Each track of a 230 kg mower hangs on a folded steel channel, open downward. A rectangular tube from the body is welded to the channel's inner side. Under load the channel tries to fold out of square there, and this part must prevent it.

- Heights from the ground: underside of the channel's top 153 mm; tube from 98 to 148 mm; track guide horns up to 45 mm.
- The channel is 109 mm wide inside, with 3 mm inside bend radii.
- The tube is 100 mm wide along the channel, and the part stands at its middle.
- Worst load: 8.7 kN upward on the channel's centre line, 57.5 mm from the tube's end.
- Mud, stones and hosing.
- 600 a year.

A plate across the channel ties both sides and the top together, so the section cannot fold. I use 3 mm S235, laser cut flat and welded in before powder coating.

It fills the 109 mm width and reaches from 153 mm down to 91 mm, past the full depth of the tube, so the tube's upper and lower welds both have the plate behind them. It ends 46 mm above the track's horns.

The load makes a couple of 8.7 kN × 57.5 mm = 500 N m. The plate alone would yield. Welded to the channel's top, with a 40 mm width of it acting as a flange, it sees about 160 MPa, against S235's 235 MPa. The two upper corners are cut off by 5 mm to clear the bends, which makes them the place to watch in a load test.

The part in build123d (millimetres):

```python
"""Beam web."""

import math
from build123d import *

SHEET = 3
BEAM_W = 115
BEAM_TOP = 156


def both_halves(corners):
    """A symmetric outline from the corners of its right half."""
    return [*corners, *[(-c[0], *c[1:]) for c in corners[::-1]]]


def path(points, radii, closed=False):
    """A wire through points, with each corner rounded by its radius."""
    turns, count = [], len(points)
    for k, (p, r) in enumerate(zip(points, radii)):
        if not r or not closed and k in (0, count - 1):
            turns.append([p])
            continue
        a, b = (points[k - 1] - p).normalized(), (points[(k + 1) % count] - p).normalized()
        half = math.radians(a.get_angle(b)) / 2
        turns.append([p + a * (r / math.tan(half)), p + (a + b).normalized() * (r / math.sin(half) - r), p + b * (r / math.tan(half))])
    edges = []
    for k, turn in enumerate(turns):
        if len(turn) == 3:
            edges.append(Edge.make_three_point_arc(*turn))
        following = turns[(k + 1) % count][0]
        if (closed or k < count - 1) and (following - turn[-1]).length > 1e-6:
            edges.append(Edge.make_line(turn[-1], following))
    return Wire(edges)


def contour(corners, radius=0):
    """A sketch face through corners (u, v) or (u, v, radius)."""
    if sum(a[0] * b[1] - a[1] * b[0] for a, b in zip(corners, [*corners[1:], corners[0]])) < 0:
        corners = corners[::-1]
    return Face(path([Vector(c[0], c[1]) for c in corners], [c[2] if len(c) > 2 else radius for c in corners], closed=True))


half, top = BEAM_W / 2 - SHEET, BEAM_TOP - SHEET
with BuildPart() as web:
    with BuildSketch(Plane.XZ):
        add(contour(both_halves([(half, top - 62), (half, top - 5), (half - 5, top)])))
    extrude(amount=SHEET / 2, both=True)

result = web.part
```
